- Belly skin of an air-driven octopus arm, 39 mm long. It must lengthen far less than the soft back, so that the arm curls toward it.
- It should look like an octopus's belly, suckers included.
- Datum: centre of the thick end, z along the arm, x toward the back.
- Soft back skin: already in place, down to x = -1. Its web between the windings reaches x = -4.1 at z 0 and -3.0 at z 39.
- Two thread windings, side by side: outer radius 7.0 mm at z 0, 4.0 at z 39; flats 0.5 mm apart; corners 2.7 to 1.4 mm.
- Caps of 15 mm (z 0) and 9 mm (z 39) close the ends.
- Curl of 90° at 0.25 bar, in water.
- Yearly need: 40.

The skin has to resist stretch but still bend through 90°, which calls for a stiffer rubber in a thin layer. I choose silicone of Shore 40A, 0.5 mm thick over the thread. It completes the 15 to 9 mm cone that the caps set.

Between the windings' round corners a groove runs along the belly. The skin fills it with a keel that meets the soft web, so no air or water pocket is left and the two windings are tied together.

The suckers are 19 low bumps in three staggered rows: seven along the middle and six on each side, 52° round. They are 3.7 mm across at the thick end and 3.1 at the thin end. At 0.6 mm high, with rounded tops, they are separate spots and not a continuous thick layer.

It is cast as a second shot, against the soft skin while that still sits on its wound cores. It cures onto thread and skin, so there is no glue line to peel as the arm bends.

The model, in CadQuery:

```python
"""Lower skin. Stiff silicone, Shore 40A: the strain limiter that turns stretch into curl. Its keel fills the seam on the belly."""

import math
import cadquery as cq

ROOT_L, ROOT_BASE_D, ROOT_TIP_D = 40, 15, 9
SKIN_T = 0.5  # thin, so that the thread encloses much area and the stiff side bends easily
STIFF_EDGE = 1  # the stiff skin ends so far short of half the girth
WEB_T, WEB_ROUND = 0.5, 1  # soft rubber between the two windings, and how far it follows their corners on the belly
CORE_CORNERS = (2.5, 1.2)  # radii under the thread, at base and tip
THREAD_D = 0.2
CAP_T = 1
SKIN_L = ROOT_L - CAP_T
SUCKERS, SUCKER_FIRST, SUCKER_PITCH, SUCKER_ROW_ANGLE = 7, 4, 5.3, 52
SUCKER_BASE_D, SUCKER_TIP_D, SUCKER_H = 3.8, 3, 0.6
LEFT, RIGHT = 1, -1
ROOT_ENDS = (0, SKIN_L)


def tapered(base_d, tip_d, s, length=SKIN_L):
    """The radius of a cone at s."""
    return (base_d + (tip_d - base_d) * s / length) / 2


def chamber_radius(s):
    return tapered(ROOT_BASE_D, ROOT_TIP_D, s) - SKIN_T


def chamber_corner(s):
    base, tip = (radius + THREAD_D for radius in CORE_CORNERS)
    return tapered(2 * base, 2 * tip, s)


def flat_end(s):
    """Half the length of a winding's flat side, between its round corners."""
    corner = chamber_corner(s)
    return math.sqrt((chamber_radius(s) - corner) ** 2 - (corner + WEB_T / 2) ** 2)


def chamber_section(s):
    """The D shape around the left chamber's winding, at s along the root."""
    radius, corner, x = chamber_radius(s), chamber_corner(s), flat_end(s)
    flat_y = WEB_T / 2
    scale = radius / (radius - corner)
    round_x, round_y = x * scale, (flat_y + corner) * scale
    return (
        cq.Workplane("XY", origin=(0, 0, s))
        .moveTo(-x, flat_y)
        .lineTo(x, flat_y)
        .tangentArcPoint((round_x, round_y), relative=False)
        .threePointArc((0, radius), (-round_x, round_y))
        .tangentArcPoint((-x, flat_y), relative=False)
        .close()
        .val()
    )


def chamber():
    """The half cone around the left chamber's winding."""
    return cq.Workplane(obj=cq.Solid.makeLoft([chamber_section(s) for s in ROOT_ENDS]))


def web_edge(s):
    """Where the soft web ends on the belly: a little past the end of the windings' flat sides."""
    return -flat_end(s) - WEB_ROUND, s


def soft_side():
    """The root's back, down to the stiff skin's edge, and a slab between the windings as far as the web goes."""
    back = (
        cq.Workplane("XY")
        .box(ROOT_BASE_D, 2 * ROOT_BASE_D, SKIN_L, centered=(False, True, False))
        .translate((-STIFF_EDGE, 0, 0))
    )
    web = (
        cq.Workplane("XZ")
        .polyline([(0, 0), (0, SKIN_L), web_edge(SKIN_L), web_edge(0)])
        .close()
        .extrude(chamber_corner(SKIN_L), both=True)
    )
    return back.union(web)


def suckers():
    """Three staggered rows of low bumps on the belly, their feet sunk in the skin."""
    spots = [(k, 0) for k in range(SUCKERS)] + [(k + 0.5, side * SUCKER_ROW_ANGLE) for k in range(SUCKERS - 1) for side in (LEFT, RIGHT)]
    taper = math.degrees(math.atan((ROOT_BASE_D - ROOT_TIP_D) / 2 / SKIN_L))
    bumps = []
    for step, angle in spots:
        s = SUCKER_FIRST + SUCKER_PITCH * step
        radius = tapered(SUCKER_BASE_D, SUCKER_TIP_D, s)
        bump = (
            cq.Workplane(obj=cq.Solid.makeCone(radius + SUCKER_H / 2, radius - SUCKER_H / 2, 2 * SUCKER_H, cq.Vector(0, 0, -SUCKER_H)))
            .faces(">Z")
            .edges()
            .fillet(SUCKER_H)
        )
        on_skin = (
            cq.Location((0, 0, s), (0, 0, 1), 180 + angle)
            * cq.Location((tapered(ROOT_BASE_D, ROOT_TIP_D, s), 0, 0), (0, 1, 0), 90 - taper)
            * cq.Location((0, 0, 0), (0, 0, 1), 45)
        )
        bumps.append(cq.Workplane(obj=bump.val().moved(on_skin)))
    return bumps


back, wound = soft_side(), chamber()
part = cq.Workplane(obj=cq.Solid.makeCone(ROOT_BASE_D / 2, ROOT_TIP_D / 2, SKIN_L)).cut(back)
for bump in suckers():
    part = part.union(bump)

result = part.cut(back).cut(wound).cut(wound.rotate((0, 0, 0), (0, 0, 1), 180))
```
